A twin searchlight sits on a cross bar under the nose of an unmanned helicopter. The lamp's own back forms one half of the grip; this part is the other half.

Taking the bar's axis as datum:

- The bar is a 6061-T6 tube, 10 mm round with a 1 mm wall.
- The lamp's back is 16 mm along the bar and 24 mm high. It ends 0.5 mm short of the axis, on the lamp's side.
- The lamp has two M3 threads, 8.5 mm above and below the axis, square to the bar.
- The lamp weighs 70 g, centred about 25 mm ahead of the bar. It must keep its aim in a 3 g landing, yet be easy to re-aim with a hex key.
- Rain and spray.

One per aircraft, 40 a year.

Holding the aim takes little: 0.07 kg × 3 × 9.81 × 25 mm is 0.05 N m. Two M3 screws at 200 N each grip the bar with about 0.15 × 400 N × 10 mm = 0.6 N m, so friction is enough and the lamp can be turned after easing them.

The tube bears this even if a slack groove touches it along only one line on each side: 400 N over 16 mm is 25 N/mm, which bends its 1 mm wall with 6 × 0.32 × 25 N/mm × 4.5 mm / (1 mm)² = 216 MPa, against a yield of some 240 MPa. An M3 screw can pull many times as hard, and could then bend the cap and dent the tube, so tighten each to 0.12 N m (0.2 × 200 N × 3 mm) and no more. Medium thread-locker keeps the screws from shaking loose; renew it after re-aiming.

The cap is a block of 24 × 16 × 8 mm, matching the lamp's back. Its face stops 0.5 mm short of the bar's axis, as the lamp's does. The 1 mm gap between them lets the screws squeeze the bar rather than close face to face. The groove is bored to the bar's 10 mm and leaves 3.5 mm of metal over it. The screw holes are 3.4 mm, clear of the groove by 1.8 mm.

Milled from 6061 bar at this volume, it needs one simple jig for the holes. Black anodising keeps off the wet.

The part in CadQuery (millimetres):

```python
"""Lamp clamp. The bar's axis is z, x is up, and the lamp lies toward -y."""

import cadquery as cq

SIDES = (1, -1)  # above and below the bar
BRACE_D = 10
LAMP_SCREW_Z = 8.5
CLEAR = {3: 3.4, 4: 4.5, 5: 5.5, 6: 6.6}

cap = (
    cq.Workplane("XY", origin=(0, 0.5, 0))
    .box(24, 8, 16, centered=(True, False, True))
    .faces(">Z").workplane(origin=(0, 0, 0))
    .hole(BRACE_D)
    .faces(">Y").workplane(origin=(0, 0, 0))
    .pushPoints([(s * LAMP_SCREW_Z, 0) for s in SIDES])
    .hole(CLEAR[3])
)

result = cap
```
